A mast that carries the phone clamp above a turning neck, tilts by hand and stays where it is put. Measure from the tilt axis, with the arm upright.
- The neck's lug is 19.8 wide, 7.5 in radius on top, with flanks that flare 8° downward. Stop on it at 37° either way.
- The top of the base lies 10.2 below the axis. Clear it at every tilt.
- An M4 x 30 screw with washer and two 8 mm disc springs on one side, and a nut on the other, squeeze the joint with 225 N. Seats are 11.8 from the middle.
- Two snap-on caps, 18 across, seat 13.6 from the middle and hide these.
- Phone clamp: M4 bolt 64 up, with a 9 mm spigot 1.4 long; its back face stands 11.4 behind the tilt axis. With its jaws closed it turns through a 43 mm radius.
- An upright phone stands 13 up, on a 1.5 mm pad 22 x 22.5. Its back is 12.2 ahead of the clamp's back face.
- Worst push: 30 N at the bolt. 200,000 a year.

Bending sets the plate. At the ledge the 30 N push has a lever of 51 mm, so 1.54 N m. There the plate is nearly 29 wide and about 3.5 thick, which gives some 26 MPa; ABS yields near 40. Higher up it is 4.1 thick.

The inner corner between plate and ledge, on the side that the push stretches, is rounded by 1.5 mm. A sharp corner would about double the stress there, to some 52 MPa, which is past yield. With the round the factor is about 1.3, so 34 MPa, and the pad's recess, 2.1 mm from the plate, stays clear.

One moulding combines plate, ledge and cheeks. The parting runs along the plate, one slide forms the pocket for the lug, and two more form the bores and the seats of the caps.

The pocket's mouth has one edge 10.4 mm before the axis and one 11 mm behind it. At 37° these edges meet the lug's flanks, so the stop needs no extra piece.

One cheek has a hexagonal recess that keeps the nut from turning; the other has a round one for the springs. Round bosses with two barbs hold the caps. Their flats let a cap go oval as it snaps over.

The ledge is 25 deep, with a shallow recess that places the pad. A bore 0.25 wider than the spigot centres the clamp.

The model, in build123d:

```python
"""Arm."""

import math
from build123d import *

DRAFT = 0.6  # degrees, on deep walls along a pull
CUT = Mode.SUBTRACT
ALONG_X = Plane.YZ  # sketches in (y, z), drawn out toward +x
TO_FRONT = Plane.XZ  # sketches in (x, z), drawn out toward -y
GAP = 0.15  # between mouldings that lie side by side
TILT = 37
LUG_R = 7.5
LUG_W = 19.8
LUG_FLARE = 8
CHEEK_R, LEDGE, LEDGE_FRONT, ARM_FACE, ARM_BACK, ARM_SPLIT = 9.8, 12.6, 13.6, 11.4, 15.5, 13
ARM_W, ARM_FRONT_W, ARM_TOP_R, ARM_L, ARM_EDGE_R = 28.8, 25.6, 13.4, 64, 0.5
POCKET_FRONT, POCKET_BACK, POCKET_TOP = 10.4, 11, 9.8
LEDGE_PAD = (22, 22.5)
LEDGE_ROOT_R = 1.5  # rounds the corner between plate and ledge, which a push on the clamp stretches
CAP_D = 18
CAP_X = 13.6
CAP_BOSS_D = 13.6
CAP_BOSS_H = 2.6
CAP_FLATS = 11.4
CAP_BEAD_Z = 0.9
CAP_BARB = 0.42
CAP_BARB_ARC = 30
HINGE_SEAT = 11.8
M4_CLEAR = 4.3
M4_FLATS = 7
SPIGOT_D = 9


def polar(r, angle):
    return Vector(r * math.cos(math.radians(angle)), r * math.sin(math.radians(angle)))


def slope(angle):
    return math.tan(math.radians(angle))


LEDGE_SEAT = Plane((0, ARM_FACE, LEDGE - 1), x_dir=(1, 0, 0), z_dir=(0, -slope(DRAFT), 1))
LEDGE_PAD_BACK = LEDGE_PAD[1] + 0.2 - LEDGE_FRONT - ARM_FACE


def peg(at, d, z0, z1, mode=Mode.ADD, draft=DRAFT, on=Plane.XY):
    """A round boss or hole, d across at z0, that narrows toward z1 by its draft."""
    x, y = tuple(at)[:2]
    start = Plane(on.from_local_coords((x, y, z0)), x_dir=on.x_dir, z_dir=on.z_dir * math.copysign(1, z1 - z0))
    h = abs(z1 - z0)
    add(Solid.make_cone(d / 2, d / 2 - h * slope(draft), h, start) if draft else Solid.make_cylinder(d / 2, h, start), mode=mode)


def pad(xs, ys, z0, z1, mode=Mode.ADD, draft=DRAFT, r=0, on=Plane.XY):
    """A rib, block or pocket that spans xs and ys at z0 and narrows toward z1 by its draft; r rounds its corners."""
    ends = []
    for z, less in ((z0, 0), (z1, abs(z1 - z0) * slope(draft))):
        with BuildSketch(on.offset(z), mode=Mode.PRIVATE) as end, Locations((sum(xs) / 2, sum(ys) / 2)):
            size = abs(xs[1] - xs[0]) - 2 * less, abs(ys[1] - ys[0]) - 2 * less
            RectangleRounded(*size, r - less) if r else Rectangle(*size)
        ends.append(end.sketch.face())
    loft(ends, ruled=True, mode=mode)


def prism(points, z0, z1, mode=Mode.ADD, draft=0, r=0, on=Plane.XY):
    """A polygon drawn out from z0 to z1, narrowing by its draft; r rounds its corners."""
    with BuildSketch(on.offset(z0), mode=Mode.PRIVATE) as outline:
        Polygon(*points, align=None)
        if r:
            fillet(outline.vertices(), r)
    extrude(outline.sketch, amount=abs(z1 - z0), dir=on.z_dir * math.copysign(1, z1 - z0), taper=draft, mode=mode)


def lead_in(at, d, z, way, size=0.3, on=Plane.XY):
    """The chamfer at the mouth of a hole that runs from z the given way."""
    peg(at, d + 2 * size, z, z + way * (size + 0.1), CUT, 45, on)


def hexagon(flats):
    return [tuple(polar(flats / math.sqrt(3), 60 * k))[:2] for k in range(6)]


def around(size):
    return -size / 2, size / 2


def hinge_pocket(z, mode, less=0):
    """The room between the arm's cheeks, about a tilt axis at height z."""
    grow = CHEEK_R * slope(DRAFT) - less
    pad(around(LUG_W + 2 * grow), (-POCKET_FRONT - grow, POCKET_BACK + grow), z - CHEEK_R, z + POCKET_TOP, mode)


top, reach = ARM_L + ARM_TOP_R, ARM_W / 2 + 2
toe, heel = polar(CHEEK_R, -90 - TILT), polar(CHEEK_R, -90 + TILT)
ledge_front = LEDGE - (LEDGE_FRONT + ARM_FACE) * slope(DRAFT)
ledge_root = (ARM_FACE - LEDGE_ROOT_R, LEDGE - LEDGE_ROOT_R * slope(DRAFT))  # where the round runs out on the ledge
with BuildPart() as face:  # seen from the front: a waist that narrows to the round top
    with BuildSketch(TO_FRONT.offset(-ARM_SPLIT)):
        with BuildLine():
            Polyline((ARM_TOP_R, ARM_L), (ARM_W / 2 + 0.3, 30), (reach, -12), (-reach, -12), (-ARM_W / 2 - 0.3, 30), (-ARM_TOP_R, ARM_L))
            ThreePointArc((-ARM_TOP_R, ARM_L), (0, top), (ARM_TOP_R, ARM_L))
        make_face()
    extrude(amount=30, both=True, taper=1)
with BuildPart() as arm:
    with BuildSketch(ALONG_X):
        with BuildLine():
            Polyline((ARM_BACK, 26), (ARM_BACK, top + 1), (ARM_FACE, top + 1), (ARM_FACE, LEDGE + LEDGE_ROOT_R))
            TangentArc((ARM_FACE, LEDGE + LEDGE_ROOT_R), ledge_root, tangent=(0, -1))
            Polyline(ledge_root, (-LEDGE_FRONT, ledge_front), (0.6 - LEDGE_FRONT, 3))
            Spline((0.6 - LEDGE_FRONT, 3), (-11.2, -3.2), toe, tangents=[(0.064, -1), polar(1, -TILT)])
            ThreePointArc(toe, (0, -CHEEK_R), heel)
            Spline(heel, (11.7, -2), (14.5, 9), (ARM_BACK, 26), tangents=[polar(1, TILT), (0, 1)])
        make_face()
    extrude(amount=reach, both=True)
    side = [(ARM_FRONT_W / 2, -LEDGE_FRONT - 0.5), (ARM_W / 2, ARM_SPLIT), (ARM_W / 2 - 0.7, ARM_BACK + 0.5)]
    prism(side + [(-x, y) for x, y in reversed(side)], -12, top + 2, Mode.INTERSECT)
    add(face.part, mode=Mode.INTERSECT)
    fillet(arm.edges().filter_by(lambda e: e.center().Y < -LUG_R and abs(e.center().X) > LUG_W / 2), ARM_EDGE_R)  # the ledge's corners and the cheeks' fronts
    hinge_pocket(0, CUT)
    # The mouth of the pocket: its two edges meet the lug's flanks at full tilt
    stop = LUG_R / math.cos(math.radians(TILT + LUG_FLARE))
    mouth = [(0, stop), (stop + 0.4, -0.4), (20, -0.4), (20, -12), (-20, -12), (-20, 0.2), (0.2 - stop, 0.2)]
    with BuildPart(mode=CUT):
        prism(mouth, -LUG_W, LUG_W, on=ALONG_X)
        pad(around(LUG_W + 2 * CHEEK_R * slope(DRAFT)), around(60), -CHEEK_R, POCKET_TOP, Mode.INTERSECT)
    pad(around(LEDGE_PAD[0] + 0.4), (-30, LEDGE_PAD_BACK + GAP), 0, 3, CUT, 0, on=LEDGE_SEAT)
    for way in (-1, 1):
        peg((0, 0), CAP_D + 0.4, way * CAP_X, way * reach, CUT, 0, ALONG_X)
        with BuildPart():  # the cap's boss: two barbs, and two flats that let the cap go oval over them
            peg((0, 0), CAP_BOSS_D, way * CAP_X, way * (CAP_X + CAP_BOSS_H), draft=0, on=ALONG_X)
            pad(around(2 * reach + 2), around(CAP_FLATS), -CAP_D, CAP_D, Mode.INTERSECT, 0)
            r, tip = CAP_BOSS_D / 2, CAP_BOSS_D / 2 + CAP_BARB
            barb = [(CAP_BEAD_Z + 0.15, r - 0.5), (CAP_BEAD_Z + 0.15, r), (CAP_BEAD_Z + 0.45, tip), (1.7, tip), (CAP_BOSS_H, r - 0.1), (CAP_BOSS_H, r - 0.5)]
            for start in (0, 180 - CAP_BARB_ARC):
                with BuildSketch(Plane.XZ.rotated((start, 0, 0)), mode=Mode.PRIVATE) as section:
                    Polygon(*[(way * (CAP_X + x), z) for x, z in barb], align=None)
                revolve(section.sketch, Axis.X, CAP_BARB_ARC)
        peg((0, 0), CAP_D - 1, way * (CAP_X - 1.5), way * CAP_X, draft=0, on=ALONG_X)
    # Hinge screw, its trapped nut and the clamp's spigot
    peg((0, 0), M4_CLEAR, -reach, reach, CUT, 0, ALONG_X)
    peg((0, 0), 9.4, HINGE_SEAT, reach, CUT, -DRAFT, ALONG_X)
    prism(hexagon(M4_FLATS + 0.1), -HINGE_SEAT, -reach, CUT, -DRAFT, on=ALONG_X)
    peg((0, ARM_L), M4_CLEAR, -ARM_BACK, -ARM_FACE, CUT, 0, TO_FRONT)
    peg((0, ARM_L), SPIGOT_D + 0.25, -ARM_FACE, -ARM_SPLIT, CUT, 1, TO_FRONT)
    lead_in((0, ARM_L), SPIGOT_D + 0.25, -ARM_FACE, -1, on=TO_FRONT)

result = arm.part
```
